At the far end of a linear axis, one part must support the drive screw, stop the carriage and close the body. The datum is the frame's end face (x = 0, inward negative), its mounting plane (z = 0) and its centreline.

The frame is 54 wide, with a floor at z = 9, walls 41.4 apart up to z = 27, M3 threads at y = ±23, z = 4.5 and 20.5, and M4 screws rising at x = -5, y = ±16.5. A 17 x 6 bearing at z = 33.5 spans x = -10 to -4 and must float lengthwise. The carriage arrives at x = -18 and meets two polyurethane cords, 8 x 18, at y = ±14, z = 25. They need 12 mm of free length and push with 2.6 kN in all. Side covers 47.2 apart inside, with a roof at z = 52, are held by M3 at x = -6, z = 35. A sealing strip is clamped at z = 55, x = 5, by M3 16 apart. Yearly need: 500.

The bearing must line up with a screw held at the other end, so the block locates by a boss, not by its bolts. The boss is 12 long and 41.36 wide, 0.04 less than the gap between the walls, and stands on the floor. Boss and 17 mm seat are milled in one set-up from 6061-T6. The seat is 13 deep for a 6 mm bearing, so the bearing can float.

Only 6 mm lies between carriage and boss, but the cords need 12 free. Each hole therefore starts 10.5 wide for 6 mm, giving the cord room to bulge, then narrows to 7.5 for 6 mm to grip it.

Outside the frame a 10 mm plate takes the four M3. Under 2.6 kN at z = 25, with the lower pair sharing by height, the upper two carry 2,600 x 25 x 20.5 / (2 x (20.5² + 4.5²)) = 1.5 kN each, half the proof load of class 8.8. Above the frame the boss widens to 47.2 to carry the covers.

The part in FreeCAD (millimetres):

```python
"""End block."""

import FreeCAD as App
import Part
from FreeCAD import Vector

BODY_W = 54
BODY_L = 492
TOP_Z = 55  # the face that the dust strip lies on
AXIS_Z = 33.5  # motor and screw
PLATE_T = 10  # motor plate and end plate
PLATE_CORNER = 1
PLATE_CLEAR = 0.3  # both plates end above the base's mounting face
EDGE = 0.5
HALF_W = BODY_W / 2
STROKE = 300
STROKE_START = 128  # middle of the carriage at the motor end
OVERTRAVEL = 5  # from each end of the stroke to the bumpers
PITCH = {2: 0.4, 3: 0.5, 4: 0.7, 8: 1}
CLEARANCE = {2: 2.4, 3: 3.4, 4: 4.5}
COUNTERBORE = {2: 4.2, 3: 6, 4: 7.5}
DRILL_PAST = 2  # tapping drill beyond the thread
BLIND_THREAD = 8  # depth of the blind threads
FLOOR_Z = 9
WALL_Y = 20.7  # inner face of the walls, milled in one set-up with floor and channel
END_SCREW_Y, END_SCREW_Z = 23, 20.5  # upper pair of the plates' screws
LOW_SCREW_Z = 4.5  # lower pair; at the far end it stands under the upper one
FAR_SCREWS = [(side * END_SCREW_Y, z) for z in (END_SCREW_Z, LOW_SCREW_Z) for side in (-1, 1)]
END_SCREW_SEAT = 6  # plate left under their heads
ROOF_Z = 52
COVER_SCREW_X, COVER_SCREW_Z = 6, 35  # from each end of the base
BAND_T = 3.4
LAND_H = 0.3
CLAMP_SCREW_SPAN = 16
CLAMP_X = (PLATE_T + 6, BODY_L - PLATE_T / 2)
CORE_BEVEL = 1.5
CORE_W = BODY_W - 2 * BAND_T
FLOOR_SCREW_Y = 16.5
FLOOR_THREAD, FLOOR_DRILL_PAST = 8.5, 1.2
FLOATING_BEARING = (6, 17, 6)  # 606-2Z deep groove
BOSS_L, BOSS_STEP_Z, BOSS_R = 12, 29.5, 5.5  # of the end block
BOSS_W = 2 * WALL_Y - 0.04  # its pilot: a close fit between the base's walls, standing on the floor
BOSS_SCREWS = [(-5, side * FLOOR_SCREW_Y) for side in (-1, 1)]  # from the base's far end
FLOATING_SEAT_DEPTH = 13
BUMPER_HOLE = 7.5
BUMPER_L = 18
BUMPER_FREE = 12  # a pair stops full load and speed (2.5 J), with the motor still pushing at peak, in 4.4 at 2.6 kN
BUMPER_ROOM_D = 10.5  # to bulge in, where the free length lies inside the end block
FAR_BUMPER_Y, FAR_BUMPER_Z = 14, 25  # low, near the end block's screws
SADDLE_L = 62
END_X = BODY_L - PLATE_T
FAR_STOP_X = STROKE_START + STROKE + OVERTRAVEL + SADDLE_L / 2
FAR_BUMPER_DEPTH = BUMPER_L - (END_X - BOSS_L - FAR_STOP_X)
BUMPER_ROOM_DEPTH = BUMPER_FREE - (END_X - BOSS_L - FAR_STOP_X)
CLAMP_Z = (TOP_Z + LAND_H, TOP_Z)  # the faces that the strip is clamped on


def mirrored(half):
    """A whole outline from its right half."""
    return half + [(-a, b) for a, b in reversed(half)]


def facing(way, at):
    """A place on a face whose outward normal is that way."""
    axis, angle = {"+X": (Vector(0, 1, 0), 90), "-X": (Vector(0, 1, 0), -90),
                   "+Y": (Vector(1, 0, 0), -90), "-Y": (Vector(1, 0, 0), 90),
                   "+Z": (Vector(1, 0, 0), 0), "-Z": (Vector(1, 0, 0), 180)}[way]
    return App.Placement(Vector(*at), App.Rotation(axis, angle))


def placed(shape, way, at):
    """The shape with its z = 0 on a face whose outward normal is that way."""
    return shape.transformed(facing(way, at).toMatrix())


def drilled(diameter, depth):
    """The room of a plain hole, from z = 0 down."""
    return Part.makeCylinder(diameter / 2, depth, Vector(0, 0, -depth))


def tapped_hole(thread, depth=BLIND_THREAD, past=DRILL_PAST):
    """The room of a blind thread and its tapping drill, from z = 0 down."""
    return drilled(thread, depth).fuse(drilled(thread - PITCH[thread], depth + past))


def seat(diameter, depth, lead_in=EDGE):
    """The room of a bore with its lead-in, from z = 0 down."""
    bore = Part.makeCylinder(diameter / 2, depth - lead_in, Vector(0, 0, -depth))
    return bore.fuse(Part.makeCone(diameter / 2, diameter / 2 + lead_in, lead_in, Vector(0, 0, -lead_in)))


def plate_outline(height):
    """The outline (y, z) of the motor plate and of the end plate."""
    return mirrored([(HALF_W - PLATE_CORNER, PLATE_CLEAR), (HALF_W, PLATE_CLEAR + PLATE_CORNER),
                     (HALF_W, height - PLATE_CORNER), (HALF_W - PLATE_CORNER, height)])


CORE_SHOULDER = [(CORE_W / 2, ROOF_Z - CORE_BEVEL), (CORE_W / 2 - CORE_BEVEL, ROOF_Z)]  # under the cover's roof


def boss_outline():
    """The outline (y, z) of the end block's boss."""
    return mirrored([(BOSS_W / 2 - PLATE_CORNER, FLOOR_Z), (BOSS_W / 2, FLOOR_Z + PLATE_CORNER),
                     (BOSS_W / 2, BOSS_STEP_Z), (CORE_W / 2, BOSS_STEP_Z + (CORE_W - BOSS_W) / 2), *CORE_SHOULDER])


def prism(outline, x, length):
    """An outline (y, z) extruded along +X from x."""
    points = [Vector(x, y, z) for y, z in outline]
    return Part.Face(Part.makePolygon(points + points[:1])).extrude(Vector(length, 0, 0))


plate = prism(plate_outline(TOP_Z), 0, PLATE_T)
plate = plate.makeChamfer(EDGE, [e for e in plate.Edges if e.CenterOfMass.x > PLATE_T - 0.01])

boss = prism(boss_outline(), -BOSS_L, BOSS_L)
boss = boss.makeFillet(BOSS_R, [e for e in boss.Edges
                                if abs(abs(e.CenterOfMass.y) - BOSS_W / 2) < 0.01
                                and abs(e.CenterOfMass.z - BOSS_STEP_Z) < 0.01])
boss = boss.makeChamfer(EDGE, [e for e in boss.Edges if e.CenterOfMass.x < -BOSS_L + 0.01])

block = plate.fuse(boss).removeSplitter()

# 17 H7; the 606 bearing floats in it
holes = [placed(seat(FLOATING_BEARING[1], FLOATING_SEAT_DEPTH), "-X", (-BOSS_L, 0, AXIS_Z))]
for side in (-1, 1):
    y = side * FAR_BUMPER_Y
    room = placed(drilled(BUMPER_ROOM_D, BUMPER_ROOM_DEPTH), "-X", (-BOSS_L, y, FAR_BUMPER_Z))
    bumper = placed(seat(BUMPER_HOLE, FAR_BUMPER_DEPTH - BUMPER_ROOM_DEPTH), "-X",
                    (-BOSS_L + BUMPER_ROOM_DEPTH, y, FAR_BUMPER_Z))
    holes += [room, bumper]
for x, y in BOSS_SCREWS:
    holes.append(placed(tapped_hole(4, FLOOR_THREAD, FLOOR_DRILL_PAST), "-Z", (x, y, FLOOR_Z)))
for y, z in FAR_SCREWS:
    screw = drilled(CLEARANCE[3], PLATE_T).fuse(drilled(COUNTERBORE[3], PLATE_T - END_SCREW_SEAT))
    holes.append(placed(screw, "+X", (PLATE_T, y, z)))
for side in (-1, 1):
    holes.append(placed(tapped_hole(3), "+Z", (CLAMP_X[1] - END_X, side * CLAMP_SCREW_SPAN / 2, CLAMP_Z[1])))
holes.append(placed(tapped_hole(3), "+Y", (-COVER_SCREW_X, CORE_W / 2, COVER_SCREW_Z)))
holes.append(placed(tapped_hole(3), "-Y", (-COVER_SCREW_X, -CORE_W / 2, COVER_SCREW_Z)))

for hole in holes:
    block = block.cut(hole)

result = block.removeSplitter()
Part.show(result)
```
